Staff work the robot from a small panel on its back. Its centre is 965 mm above the floor, in an opening of 137 x 69 mm with 12.5 mm corners in a curved cover 3 mm thick. At the middle the cover's outer face lies about 133 mm behind the robot's centre, and it falls away toward the sides and the top. The panel holds four bought controls, placed from its centre: an emergency stop (22 mm thread, 40 mm head, 26 mm tall) in the middle, and three 19 mm push switches at (46, 15), (46, −15) and (−46, 0), where the first number runs to the robot's left, which is also the left as seen from behind, and the second up. Each clamps with a nut from behind and needs a flat seat. A hard slap on the stop, say 100 N, mustn't push the panel in. Make the small switches hard to press by accident. 50 a year.

The controls need a flat seat in a curved back, so the panel is a shallow tray. Its floor is 3 mm thick, and the switches sit on it 116 mm behind the robot's centre, about 17 mm under the cover's surface at the middle. The push switches stay sunk below the rim, while the 26 mm stop button still stands about 9 mm out, where a palm finds it. The rim is 2.5 mm thick and ends flush with the cover. A flange 2.85 mm thick reaches 8.5 mm round the opening and is bonded behind the cover. A slap pulls on that bond, over some 3,500 mm²: 100 N make 0.03 MPa. I print it in nylon powder and paint it, as tray, curved rim and flange in one piece would otherwise need a mould.

The part in CadQuery (millimetres):

```python
"""Service panel, drawn in its place on the robot: the origin is on the floor under the robot's centre, x runs to the robot's left, y to its back, z up."""

import math
import cadquery as cq

WALL = 3
PRINT_WALL = 2.5
BOND = 0.15  # adhesive between covers
SEAM = 0.3
DRAFT = 0.035  # 2 degrees at the parting of formed covers
TORSO = ((340, 187, 177, 175, 2.1, 2.1), (420, 177, 163, 172, 2.1, 2.1), (520, 171, 160, 170, 2.1, 2.1),
         (620, 175, 184, 169, 2.1, 2.2), (740, 183, 221, 163, 2.1, 2.3), (860, 181, 216, 148, 2.3, 2.4),
         (980, 167, 178, 131, 2.8, 2.6), (1060, 149, 147, 114, 3.2, 2.8), (1110, 130, 131, 98, 3.4, 3))
SERVICE = (136, 68)
SERVICE_Z = 965
SERVICE_Y = 116
BUTTON_X = 46
BUTTONS = {"Power switch": (BUTTON_X, 15), "Reset button": (BUTTON_X, -15), "Brake release": (-BUTTON_X, 0)}


def curvatures(rows):
    zs, out = [r[0] for r in rows], []
    for column in zip(*(r[1:] for r in rows)):
        m, u = [0.0] * len(zs), [0.0] * len(zs)
        for i in range(1, len(zs) - 1):
            share = (zs[i] - zs[i - 1]) / (zs[i + 1] - zs[i - 1])
            pivot = share * m[i - 1] + 2
            kink = (column[i + 1] - column[i]) / (zs[i + 1] - zs[i]) - (column[i] - column[i - 1]) / (zs[i] - zs[i - 1])
            m[i], u[i] = (share - 1) / pivot, (6 * kink / (zs[i + 1] - zs[i - 1]) - share * u[i - 1]) / pivot
        for i in range(len(zs) - 2, -1, -1):
            m[i] = m[i] * m[i + 1] + u[i]
        out.append(m)
    return out


def row_at(rows, z):
    """The sizes between the rows, on a cubic spline."""
    k = max(0, min(len(rows) - 2, sum(r[0] <= z for r in rows) - 1))
    h = rows[k + 1][0] - rows[k][0]
    t = (z - rows[k][0]) / h
    return [(1 - t) * p + t * q + (((1 - t) ** 3 - 1 + t) * m[k] + (t ** 3 - t) * m[k + 1]) * h * h / 6
            for p, q, m in zip(rows[k][1:], rows[k + 1][1:], curvatures(rows))]


def round_about(half, depth, fullness, turn):
    s, c = math.sin(math.radians(turn)), math.cos(math.radians(turn))
    r = (abs(s) ** fullness + abs(c) ** fullness) ** (-1 / fullness)
    return half * r * s, -depth * r * c


def spot(rows, z, turn):
    half, front, back, full_front, full_back = row_at(rows, z)
    x, y = round_about(half, *((front, full_front) if math.cos(math.radians(turn)) > 0 else (back, full_back)), turn)
    return cq.Vector(x * (1 - DRAFT * abs(y) / half), y, z)


def normal(rows, z, turn):
    return (spot(rows, z, turn + 0.1) - spot(rows, z, turn - 0.1)).cross(spot(rows, z + 0.1, turn) - spot(rows, z - 0.1, turn)).normalized()


def skin(rows, z, turn, inset=0):
    """The point at that height and angle, so deep under the skin."""
    n = normal(rows, z, turn)
    return spot(rows, z, turn) - cq.Vector(n.x, n.y, 0) * (inset / (n.x ** 2 + n.y ** 2))


def steps(low, high, most, least=3):
    count = max(least, math.ceil(abs(high - low) / most))
    return [low + (high - low) * k / count for k in range(count + 1)]


def curve(points):
    return cq.Edge.makeSpline(points, parameters=list(range(len(points))))


REAR_HALF = (90, 270)


def rim(rows, z, turns, inset):
    points = [skin(rows, z, turn, inset) for turn in steps(*turns, 7.5, 4)]
    if turns == REAR_HALF:
        for k in (0, -1):
            points[k] = cq.Vector(points[k].x, SEAM, z)
    return points


def layer(rows, low, high, turns, outer, inner=None):
    """What lies between two depths under the skin, from one angle to another; without an inner depth, all of it."""
    sections = []
    for z in steps(low, high, 28):
        a = rim(rows, z, turns, outer)
        if inner is None:
            edges = [curve(a), cq.Edge.makeLine(a[-1], a[0])]
        else:
            b = rim(rows, z, turns, inner)[::-1]
            edges = [curve(a), cq.Edge.makeLine(a[-1], b[0]), curve(b), cq.Edge.makeLine(b[-1], a[0])]
        sections.append(cq.Wire.assembleEdges(edges))
    return cq.Workplane(obj=cq.Solid.makeLoft(sections))


def around(grow, y):
    """A rounded block the size of the service opening, from y to well behind the robot."""
    return (
        cq.Workplane("XZ", origin=(0, y, SERVICE_Z))
        .rect(SERVICE[0] + 2 * grow, SERVICE[1] + 2 * grow)
        .extrude(y - 300)
        .edges("|Y")
        .fillet(12 + grow)
    )


flange = layer(TORSO, SERVICE_Z - 50, SERVICE_Z + 50, (130, 230), WALL + BOND, WALL + 3).intersect(around(9, 0))
plug = around(0, SERVICE_Y - WALL).intersect(layer(TORSO, SERVICE_Z - 45, SERVICE_Z + 45, REAR_HALF, 0))

# IEC 60947-5-1, 22 mm
face = cq.Workplane("XZ", origin=(0, 0, SERVICE_Z))
stop_hole = face.circle(22.5 / 2).extrude(-300)
button_holes = face.pushPoints(list(BUTTONS.values())).circle(19.4 / 2).extrude(-300)

result = (
    flange
    .union(plug)
    .cut(around(-PRINT_WALL, SERVICE_Y))
    .cut(stop_hole)
    .cut(button_holes)
)
```
